- Spacer ring between a small piston and its rod; it also covers the switch magnet.
- Datum: top of the piston's spigot, 11.94 mm across, with an O-ring seat 8.6 mm wide sunk in its middle. The ring must close that seat.
- The rod's nose, 6.95 mm, passes through. The rod's shoulder sits 2.6 mm above the datum, and one M4 screw clamps the stack.
- A brittle ring magnet, 19 mm outside and 12 mm inside, lies 0.2 mm below the datum and must carry no load.
- A rubber bumper, 17 mm across, rests on top and delivers 220 N at the end of the stroke.
- All this moves in a 20 mm bore.
- The magnet must still work switches outside the cylinder.
- 1,500 pieces a year.

The blow has to go from the bumper to the spigot without touching the magnet. A plain ring 2.6 mm thick fills the clamped gap and spans the magnet with 0.2 mm of air beneath it. It overhangs the spigot as a short cantilever: 220 N bends it with only about 11 MPa.

Aluminium 6061-T6 is ample for that and leaves the magnet's field alone. The ring is turned from bar, with a reamed 7 mm hole that centres it on the nose, and anodised. At 18 mm outside it backs the whole bumper and keeps 1 mm clear of the bore, so it never acts as a bearing. All edges are broken 0.3 mm.

The part in build123d (millimetres):

```python
"""Magnet holder."""

from build123d import *

EDGE = 0.3  # broken edges and lead-ins
BORE_TOP = 29
RECESS_DEPTH = 1.5
STROKE = 5.7
RING_T = 1
CAP_BOSS_TOP = 6
PISTON_H = 7
PILOT_D = 7
MAGNET_H = 3
MAGNET_PLAY = 0.2
HOLDER_D = 18  # a ring between spigot and rod that covers the magnet and takes the bumper's blow
BUMPER_H = 2
CAP_Z = RECESS_DEPTH + RING_T
CLOSED_Z = CAP_Z + CAP_BOSS_TOP  # the piston's lower face when closed
SPIGOT_TOP = PISTON_H + MAGNET_H + MAGNET_PLAY
HOLDER_H = BORE_TOP - BUMPER_H - STROKE - CLOSED_Z - SPIGOT_TOP

with BuildPart() as holder:
    with BuildSketch():
        Circle(HOLDER_D / 2)
        Circle(PILOT_D / 2, mode=Mode.SUBTRACT)
    extrude(amount=HOLDER_H)
    chamfer(holder.edges().filter_by(GeomType.CIRCLE), EDGE)

result = holder.part
```
